Design the left bearing of a microscope's focus shaft; the coarse knob turns on it too. Distances run outward along the shaft from the instrument's middle.

- Stand: reamed 18 mm bore, from 34 to a face at 40.
- Shaft: 11.95 mm journal from 8 to 53.3; its 14.5 mm pinion ends at 8 and needs an end stop.
- Knob: 3 mm web with a 22.2 mm hole, from 48.1 to 51.1. A spring pushes it outward with 35 N against this part. A 3 mm pin in the knob circles at 14.5 mm radius, from 49.3 out.
- A washer at 47.1 to 48.1, bore 22.4 with a flat 10.2 from the axis, must not turn.
- The spring's adjusting ring, M22 x 1, sits at 43 to 46.5.
- A gear starts at 53.2.
- Lowered fully, the slide lands on this part at 21 to 26, and must stop 8.8 mm above the axis with up to 170 N.

Knob, washers and ring go on from the inner end before fitting. 3,000 a year.

Everything here but one flat is round and shares one axis, so it is turned from brass bar, in which a slow, greased shaft needs no liner.

The stand's bore takes an 18.04 mm seat, a press fit. Inward the bush continues at 17.6 mm to 8.1, where it stops the pinion with 0.1 mm of play. That length is also the slide's lower stop, since its radius is the 8.8 mm asked. With 170 N landing 11 mm from the stand, the tube of 17.6 / 12 mm sees 170 x 11 / 420 = 4 MPa.

The 12 mm bore bears from 28 outward; deeper in it is relieved to 12.4 mm.

Outside the stand the diameter is 22 mm, for thread and knob alike, so the knob slides on over the thread. A collar at the outer end takes the knob's 35 N. At 25.6 mm it stays 0.2 mm inside the circling pin, and it ends 0.2 mm short of the gears. A flat, milled 10 mm from the axis, runs through the thread and holds the washer.

CAD program (CadQuery, mm):

```python
"""Left bush. A turned piece with one flat (height, from, to)."""

import cadquery as cq

PRESS = 0.04
BREAK = 0.3

BUSH_D = 18
BUSH_Y = 40
WEB_Y = 48.1
GEARS_Y = 53.3
KEY_FLAT = (10, BUSH_Y - 1, WEB_Y + 0.2)

bottom, top = 8.1, GEARS_Y - 0.3
flange = WEB_Y + 3

# The closed (radius, z) section, with its edges broken
section = [
    (17.6 / 2 - BREAK, bottom),
    (17.6 / 2, bottom + BREAK),
    (17.6 / 2, 33),
    ((BUSH_D + PRESS) / 2, 33),
    ((BUSH_D + PRESS) / 2, BUSH_Y),
    (22 / 2 - BREAK, BUSH_Y),
    (22 / 2, BUSH_Y + BREAK),
    (22 / 2, flange),
    (25.6 / 2 - BREAK, flange),
    (25.6 / 2, flange + BREAK),
    (25.6 / 2, top - BREAK),
    (25.6 / 2 - BREAK, top),
    (12 / 2 + BREAK, top),
    (12 / 2, top - BREAK),
    (12 / 2, 28),
    (12.4 / 2, 28),
    (12.4 / 2, bottom + BREAK),
    (12.4 / 2 + BREAK, bottom),
]

shaft = cq.Workplane("XZ").polyline(section).close().revolve(360, (0, 0), (0, 1))

flat, z0, z1 = KEY_FLAT
shaft = shaft.cut(
    cq.Workplane("XY")
    .box(20 - flat, 40, z1 - z0, centered=(False, True, False))
    .translate((flat, 0, z0))
)

result = shaft
```
